- Catch wheel of the power-off brake in a robot's wrist joint. It sits on the motor shaft, ahead of a 101:1 gear.
- Datum: shaft axis. Shaft 14.9 mm; two friction washers, 22 mm across, grip the wheel and let it slip at 0.28 Nm.
- When power fails, a pin with a 10 mm collar rises 2.5 mm, parallel to the shaft and 28.5 mm from it. The collar's top goes from 1 mm below the wheel's underside to 1.5 mm above it.
- The joint may turn no more than half a degree before it is caught.
- Catches happen at up to 900 rpm. One at 1,800 rpm should leave no lasting bend.
- The wheel otherwise spins at up to 3,030 rpm, so it should be light.
- 7,500 a year.

Half a degree at the joint is 50° at the wheel. Seven arms would be 51° apart, so I need eight, at 45°.

The raised collar reaches in to 23.5 mm from the axis. Arms of 26 mm radius overlap it by 2.5 mm. The wheel is 1.5 mm thick, which is the height the collar covers when it is up.

The friction washers limit what the shaft can push with: 0.28 Nm at 25 mm is only 11 N. The blow comes from the wheel's own spin, and the arms must take it as springs. They taper from about 4 mm at the root to 2 mm behind the tip, which spreads the bending, and 2 mm fillets ease the root. Arrow-shaped tips, 3.6 mm wide, meet the collar. I expect this to stay elastic at 1,800 rpm; that is to be tested.

The wheel is stamped from spring steel and then hardened. Its 15.2 mm bore turns freely on the shaft.

The part in FreeCAD (millimetres):

```python
"""Small star wheel."""

import math
import FreeCAD as App
import Part
from FreeCAD import Vector

brake_seat = 15
star_r = 26
washer_r = 11
STAR = 1.5
STAR_FILLET = 2

hub, root, tip = washer_r, 0.18 * washer_r, star_r
arm = [(hub - 2, root), (tip - 3, 1), (tip - 3, 1.8), (tip - 2.3, 1.8), (tip, 0.4)]
points = [Vector(x, -y, 0) for x, y in arm] + [Vector(x, y, 0) for x, y in reversed(arm)]
blade = Part.Face(Part.makePolygon(points + points[:1])).extrude(Vector(0, 0, STAR))
arms = [blade.rotated(Vector(0, 0, 0), Vector(0, 0, 1), i * 45) for i in range(8)]

part = Part.makeCylinder(hub, STAR).multiFuse(arms).removeSplitter()
# the upright edges where the arms meet the hub
corners = [
    e for e in part.Edges
    if abs(e.CenterOfMass.z - STAR / 2) < 0.01 and math.hypot(e.CenterOfMass.x, e.CenterOfMass.y) < hub + 1
]
part = part.makeFillet(STAR_FILLET, corners)
part = part.cut(Part.makeCylinder(brake_seat / 2 + 0.1, STAR + 2, Vector(0, 0, -1)))

result = part
Part.show(result)
```
